One end of a laboratory shaker's trough holds all its controls, and this wall is that end. It stands 68 mm high between a floor and a deck, whose M3 screws enter it from below and above at x = ±96 from its middle, 3 mm inside the outer face, and it fits between side walls 232 mm apart. Along its middle line, seen from outside with x to the right, it takes a 20 mm snap-in switch at -92, two M7 potentiometers at -58 and -22 with locating tabs 7.8 mm to their right and 20 mm knobs that turn 300 degrees, M16 push buttons at 10 and 38, and M12 sockets at 66 and 92; the switch needs a 2 mm panel, a finger may push with 30 N, the deck overhangs by 20 mm, and 25 walls are made a year.

The wall wants two thicknesses: enough for M3 threads in its edges, and 2 mm where the switch snaps in. I saw it from 6 mm 6061 bar, 231.4 mm long to leave 0.6 mm of play, and mill a recess of 216 x 40 mm from outside that leaves a 2 mm panel. The controls then sit 4 mm back, under the deck's overhang.

The recess can't be much higher. It leaves 14 mm of solid bar above and below, and the M3 holes, threaded for 9 mm, reach almost 12 mm with their drill points.

A 30 N push across the 40 mm panel, at a button's hole, gives about 19 MPa.

Each potentiometer has a 3 mm hole for its tab, so it can't turn with the knob. Eleven marks, 0.3 mm deep, are milled round each knob over 300 degrees; they start outside the knob's 10 mm radius, so they stay visible.

The model, in CadQuery:

```python
"""Control wall."""

import math
import cadquery as cq

PITCH = {3: 0.5, 4: 0.7, 5: 0.8}
DRILL_POINT = 118
TROUGH_W = 244
WALL_H, WALL_T, WALL_THREAD = 68, 6, 9
SAW_PLAY = 0.6  # the end walls stand free between the side walls
END_WALL_L = TROUGH_W - 2 * WALL_T - SAW_PLAY
END_SCREWS = [-96, 96]
PANEL_L, PANEL_H, PANEL_R, PANEL_T = 216, 40, 6, 2
SWITCH_AT, DIALS_AT, BUTTONS_AT, PUMP_AT, SUPPLY_AT = -92, (-58, -22), (10, 38), 66, 92
SWITCH_HOLE, DIAL_HOLE, BUTTON_HOLE, SOCKET_HOLE = 20, 7.3, 16.2, 12.2
DIAL_TAB, DIAL_TAB_HOLE, DIAL_TURN = 7.8, 3, 300
TICKS, TICK_FROM, TICK_TO, TICK_W, TICK_DEPTH = 11, 12, 15, 0.8, 0.3


def point_of(d):
    """Height of a drill's point."""
    return d / 2 / math.tan(math.radians(DRILL_POINT / 2))


def tap_drill_depth(m, thread):
    return thread + 4 * PITCH[m]


def revolved(*profile):
    """A solid about Z from (radius, z) corners."""
    return cq.Workplane("XZ").polyline(profile).close().revolve(360, (0, 0, 0), (0, 1, 0))


def tapped(m, thread):
    core, depth = m - PITCH[m], tap_drill_depth(m, thread)
    return revolved((0, 0), (m / 2, 0), (m / 2, -thread), (core / 2, -thread), (core / 2, -depth), (0, -depth - point_of(core)))


def wall(length, screws):
    """A flat bar on edge: X along it, Y up, Z outward, tapped in both edges."""
    bar = cq.Workplane("XY").box(length, WALL_H, WALL_T, centered=(True, True, False))
    for s in (-1, 1):
        hole = tapped(3, WALL_THREAD).rotate((0, 0, 0), (1, 0, 0), -s * 90)
        for x in screws:
            bar = bar.cut(hole.translate((x, s * WALL_H / 2, WALL_T / 2)))
    return bar


def make_end_wall():
    return wall(END_WALL_L, END_SCREWS)


def panel_holes():
    """Place and diameter of each hole for a control."""
    return [(SWITCH_AT, SWITCH_HOLE), *[(x, DIAL_HOLE) for x in DIALS_AT], *[(x + DIAL_TAB, DIAL_TAB_HOLE) for x in DIALS_AT],
            *[(x, BUTTON_HOLE) for x in BUTTONS_AT], (PUMP_AT, SOCKET_HOLE), (SUPPLY_AT, SOCKET_HOLE)]


recess = (
    cq.Workplane("XY")
    .workplane(offset=PANEL_T)
    .rect(PANEL_L, PANEL_H)
    .extrude(WALL_T)
    .edges("|Z")
    .fillet(PANEL_R)
)
panel = make_end_wall().cut(recess)

for x, d in panel_holes():
    panel = panel.cut(cq.Workplane("XY", origin=(x, 0, 0)).circle(d / 2).extrude(WALL_T))

for x in DIALS_AT:  # scales of the speed and timer knobs
    ticks = (
        cq.Workplane("XY", origin=(x, 0, PANEL_T))
        .polarArray((TICK_FROM + TICK_TO) / 2, 90 - DIAL_TURN / 2, DIAL_TURN, TICKS)
        .slot2D(TICK_TO - TICK_FROM + TICK_W, TICK_W)
        .extrude(-TICK_DEPTH)
    )
    panel = panel.cut(ticks)

result = panel
```
